Four of these plates, 800 a year, make the square post of a welded robot stand. Above the floor, the post fills the height between a sole plate's top at 25 mm and a head plate's underside at 1,160.5 mm, and gussets at both ends meet its outer faces 300 mm from the post's axis. A hard stop of the robot bends the post with 25 kN·m or twists it with 39, and each kN·m may tilt it by no more than 0.02 mm at a tool 2.9 m away.

Stiffness decides here, not strength. With outer faces 300 mm from the axis, a box of 10 mm plate has a second moment of area of 1.37 × 10⁹ mm⁴. One kN·m over 1,135.5 mm then tilts it by 3.9 × 10⁻⁶ rad, or 0.011 mm at 2.9 m. The full 25 kN·m brings only 5.5 N/mm², and the twist 5.6 N/mm² of shear.

The material is S235, cut by laser and then welded. Each plate is 590 mm wide, 10 short of the post. It butts against the face of one neighbour and covers the edge of the other, so four identical pieces close the square and need no left or right hand. Each weighs about 53 kg.

One long edge becomes the post's open corner and gets a 1.5 mm bevel. The other edges disappear in welds and stay as cut.

The part in CadQuery (millimetres):

```python
"""Pedestal wall, lying on its inner face: x runs across the post from its middle, y up from the sole plate's top, z outward."""

import cadquery as cq

PEDESTAL_H = 1200

POST_W = 600
POST_WALL = 10
SOLE_T = 25
TOP_T = 39.5
POST_H = PEDESTAL_H - SOLE_T - TOP_T
PEDESTAL_EDGE = 1.5  # the chamfer on cut edges that lie open to the hand


def make_pedestal_wall():
    return (
        cq.Workplane("XY")
        .box(POST_W - POST_WALL, POST_H, POST_WALL, centered=False)
        .translate((-POST_W / 2, 0, 0))
        .faces(">Z")
        .edges("<X")
        .chamfer(PEDESTAL_EDGE)  # the post's corner; the other edges are welded
    )


result = make_pedestal_wall()
```
